The yoke carries a ball launcher's tilting head on a pan bearing. Datum: where both axes cross; x right, y rearward, z up.
- Sits on a 56 mm hub at z -131: 10 mm spigot, eight M4 on a 45 mm circle.
- Right tilt bearing: 10 mm bush, inner face x 76.5.
- Separate left arm, bearing at x -47: M4 at x -66, y -14/48.
- Tilt gearmotor outside right, shaft y 77.5, z -36: 12 mm boss, M4 at y 65.5/105.5, z -22/-50; switch M3 at y 53.5, z -27/-45.
- Pan link: M5 post, y 72.
- Ball funnel: M4 at y 134, z 4 and 44.
- Return spring: 2.5 mm wire hooks in at y 33, z -9.
- Cable clamps, M4: right side at y 115, z -13 and y 80, z -73; floor at x 45 and -28, y 51.
- Past the right arm swing, as the head aims 5 to 45 degrees up: two 52 mm motors, 69 mm above and below the tilt axis, square to the throw, out to x 91; and a 7 mm cable post, 22 mm in front of the axis.
- Recoil 270 N along y at the datum, every throw.
- 1,500 yearly.

Nearly every interface lies either in a floor or in an upright plane at the right, so one bend makes the part. The left arm is separate anyway, which lets the head slide in.

The left bearing is nearer the throw and takes 76.5 / 123.5 of the recoil, 167 N, 131 mm above the floor. That twists the floor between left arm and hub with 21.9 N m. The strip is about 89 mm wide, so 3 mm plate sees about 82 MPa in shear, which S355 carries.

The plate is laser-cut, bent at an inner radius of 6 mm, then drilled, tapped and reamed in a jig, so that the bearing hole is true to the hub. Above its root the arm is cut back to what bearing, gearmotor and funnel need, and its front edge keeps 6 mm off the head's lower motor.

The left arm's screws go into clinch nuts under the floor, as there is no room for a spanner there. Black powder coat covers it, with the fits masked.

CAD program (OpenSCAD, mm):

```openscad
// Yoke. The floor on the swivel, bent up into the right arm.

$fn = 96;
eps = 0.01;

SLOT_X = -36.5;
CLEAR_M4 = 4.5;
CLINCH_HOLE = 5.4;
STANDOFF_HOLE = 7.1;
PLATE_T = 3;
GEARBOX_HOLES = [for (x = [-12, 28], y = [-14, 14]) [x, y]];
GEARBOX_PILOT = 13;
CRANK_R = 20;
HALL_R = 24;
HALL_PITCH = 18;
NIP = [SLOT_X, -58, 165];
ELEVATION_RANGE = [5, 45];
PIVOT_BUSH_D = 10;
SWIVEL_Z = 17.5;
SWIVEL_H = 15;
SWIVEL_INNER_R = 22.5;
PAN_HUB_D = 56;
PAN_HUB_T = 1.5;
YOKE_PILOT = 10;
YOKE_Z = SWIVEL_Z + SWIVEL_H + PAN_HUB_T - NIP[2];
RIGHT_ARM_X = 76.5;
// wide roots, for each throw's recoil
RIGHT_ARM_Y = [-30, 76];
LEFT_ARM_Y = [-24, 58];
LEFT_FOOT_X = -75;
YOKE_BEND = 6;
RIGHT_TOE_H = 28;
RIGHT_SHIN_Y = 26;
ARM_HOLES = [[-66, -14], [-66, 48]];
TILT_ROCKER_R = 53;
TILT_ROCKER_ANGLE = 35;
TILT_LINK_L = 70;
SPRING_WIRE = 2.5;
SPRING_R = 9.5;
SPRING_TAIL = 33;
SPRING_TAIL_ANGLE = 60;
SPRING_HOLE_D = 3.2;
PAN_ROCKER_R = 72;
FUNNEL_HOLES = [[134, 4], [134, 44]];
RIGHT_CLAMP_HOLES = [[115, -13], [80, -73]];
FLOOR_CLAMP_HOLES = [[45, 51], [-28, 51]];

function polar(r, angle, centre = [0, 0]) =
    [centre[0] + r * cos(angle), centre[1] + r * sin(angle)];

TILT_LINK_ANGLE = TILT_ROCKER_ANGLE - (ELEVATION_RANGE[0] + ELEVATION_RANGE[1]) / 2;
TILT_CRANK = polar(TILT_LINK_L, TILT_LINK_ANGLE,
                   polar(sqrt(pow(TILT_ROCKER_R, 2) - pow(CRANK_R, 2)), TILT_LINK_ANGLE - 90));
HALL_HOLES = [for (x = [-HALL_PITCH / 2, HALL_PITCH / 2]) [x, HALL_R]];
TILT_HALL_TURN = 90;  // puts the home switch in front of the gearmotor's shaft
SPRING_HOOK = polar(SPRING_TAIL, SPRING_TAIL_ANGLE - 90, polar(SPRING_R, SPRING_TAIL_ANGLE));
SPRING_HOLE = polar((SPRING_WIRE - SPRING_HOLE_D) / 2, SPRING_TAIL_ANGLE, SPRING_HOOK);  // the hook bears on one side of it
SWIVEL_HOLES = [for (k = [0:7]) polar(SWIVEL_INNER_R, 22.5 + 45 * k)];

// The upright plane at x, with y and z as its own axes.
module across(x) {
    translate([x, 0, 0]) rotate([90, 0, 90]) children();
}

// The face inside a band laid anticlockwise round circles [x, y, r]; r = 0 is a sharp corner, r < 0 a hollow one.
module outline(corners) {
    n = len(corners);
    ways = [for (i = [0:n - 1])
        let (a = corners[i], b = corners[(i + 1) % n], dx = b[0] - a[0], dy = b[1] - a[1])
        atan2(dy, dx) + asin((a[2] - b[2]) / norm([dx, dy]))];
    polygon([for (i = [0:n - 1])
        let (c = corners[i],
             start = ways[(i + n - 1) % n],
             turn = (ways[i] - start + 900) % 360 - 180,
             steps = c[2] == 0 ? 0 : ceil(abs(turn) * $fn / 360))
        for (k = [0:steps]) polar(c[2], start - 90 + turn * k / max(steps, 1), c)]);
}

// The bend zone of a sheet: a quarter ring, let into the flat sheet at both ends.
module bend(radius, thickness, length) {
    outer = radius + thickness;
    steps = ceil($fn / 4);
    linear_extrude(length)
        polygon(concat(
            [[-eps, -outer]],
            [for (k = [0:steps]) polar(outer, -90 + 90 * k / steps)],
            [[outer, eps], [radius, eps]],
            [for (k = [0:steps]) polar(radius, -90 * k / steps)],
            [[-eps, -radius]]));
}

// Round holes.
module holes(d, places) {
    for (p = places) translate(p) circle(d = d);
}

// Pilot and screw holes of a 5840 gearmotor, and the tapped holes of the home switch beside it.
module gearmotor_seat(hall_turn = 0) {
    circle(d = GEARBOX_PILOT);
    holes(CLEAR_M4, GEARBOX_HOLES);
    rotate(hall_turn) holes(3, HALL_HOLES);
}

t = PLATE_T;
front = RIGHT_ARM_Y[0];
back = RIGHT_ARM_Y[1];
cy = TILT_CRANK[0];
cz = TILT_CRANK[1];
x = RIGHT_ARM_X - YOKE_BEND;
z = YOKE_Z + t + YOKE_BEND;
toe = YOKE_Z + RIGHT_TOE_H;

module floor_plate() {
    translate([0, 0, YOKE_Z]) linear_extrude(t) difference() {
        outline([[0, 0, PAN_HUB_D / 2 + 6], [x, front, 0], [x, back, 0], [45, back, 0],
                 [0, PAN_ROCKER_R, 11],
                 [LEFT_FOOT_X + 8, LEFT_ARM_Y[1] - 8, 8],
                 [LEFT_FOOT_X + 8, LEFT_ARM_Y[0] + 8, 8]]);
        holes(YOKE_PILOT, [[0, 0]]);
        holes(CLEAR_M4, SWIVEL_HOLES);
        holes(CLINCH_HOLE, ARM_HOLES);
        holes(STANDOFF_HOLE, [[0, PAN_ROCKER_R]]);
        holes(4, FLOOR_CLAMP_HOLES);
    }
}

module right_arm() {
    across(RIGHT_ARM_X) linear_extrude(t) difference() {
        outline([[front, z, 0], [back, z, 0], [back + 20, z + 18, -20],
                 [cy + 30, cz - 22, 8],
                 concat(FUNNEL_HOLES[0], [10]), concat(FUNNEL_HOLES[1], [10]),
                 [cy + 2, cz + 50, -22], [0, 0, 15],
                 [RIGHT_SHIN_Y - 18, -40, -18], [RIGHT_SHIN_Y - 30, toe + 30, -30],
                 [front + 8, toe - 8, 8]]);
        holes(PIVOT_BUSH_D, [[0, 0]]);
        translate(TILT_CRANK) mirror([0, 1]) gearmotor_seat(TILT_HALL_TURN);
        holes(CLEAR_M4, FUNNEL_HOLES);
        holes(SPRING_HOLE_D, [SPRING_HOLE]);
        holes(4, RIGHT_CLAMP_HOLES);
    }
}

union() {
    floor_plate();
    translate([x, back, z]) rotate([90, 0, 0]) bend(YOKE_BEND, t, back - front);
    right_arm();
}
```
